A removable ring seals the lid of a canner against food-bearing steam at 121 °C and 107 kPa, and must squeeze easily, because the lid is closed by hand. With the pot's axis and flange top as datum, the flange seals between about 158 and 161 mm radius, where its gaps for the lid's lugs begin, the lid's flat ledge lies 10.5 mm above it when locked and 9.5 mm while turning, and a skirt of 169 mm inner radius surrounds the space. The ring must lift off with the lid, held by eight lugs below it whose tips are at 161.8 mm radius, and 100,000 are needed a year.

Squeezing a solid ring right across a 10.5 mm space would make the lid hard to turn. I let the steam do the sealing: a solid back carries two thin lips that open inward, and pressure between them pushes one onto the ledge and the other onto the flange.

- **Lips:** they span 12.5 mm relaxed, so the squeeze is 16% locked and 24% during the turn. Their tips start at 157.5 mm radius and land inside the gaps in the flange.
- **Back:** 5 mm wide and 6 mm high. It rests against the skirt, which takes the outward pressure, and reaches in to 164 mm, while the lips run on past the lugs' tips, so the lugs carry the ring.

The material is food-grade nitrile of 65 Shore A. It is compression moulded and parted midway between the lips, which strip off the core. Flash therefore stays off the sealing faces.

The model, in CadQuery:

```python
"""Gasket, drawn relaxed; z = 0 is its mid-height, 5.25 mm above the flange top when locked."""

import cadquery as cq

LID_R = 172
LID_T = 3  # the lid's sheet
SKIRT_R = LID_R - LID_T
GASKET_H, GASKET_W, LIP_SPAN, LIP_R, LIP_T, CLEFT_R = 6, 5, 12.5, 157.5, 1.5, 164
SOFT_R = 1

half = [
    (SKIRT_R, GASKET_H / 2),
    (SKIRT_R - GASKET_W, GASKET_H / 2),
    (LIP_R + LIP_T, LIP_SPAN / 2),
    (LIP_R, LIP_SPAN / 2),
    (LIP_R, LIP_SPAN / 2 - LIP_T),
]
mirrored = [(x, -y) for x, y in reversed(half)]

section = (
    cq.Sketch()
    .polygon([*half, (CLEFT_R, 0), *mirrored, half[0]])
    .vertices(">X")
    .fillet(SOFT_R)
    .reset()
    .vertices("<X")
    .fillet(SOFT_R / 2)
    .reset()
    .vertices(cq.selectors.NearestToPointSelector((CLEFT_R, 0, 0)))
    .fillet(SOFT_R / 2)
    .reset()
)

gasket = cq.Workplane("XZ").placeSketch(section).revolve(360, (0, 0, 0), (0, 1, 0))

result = gasket
```
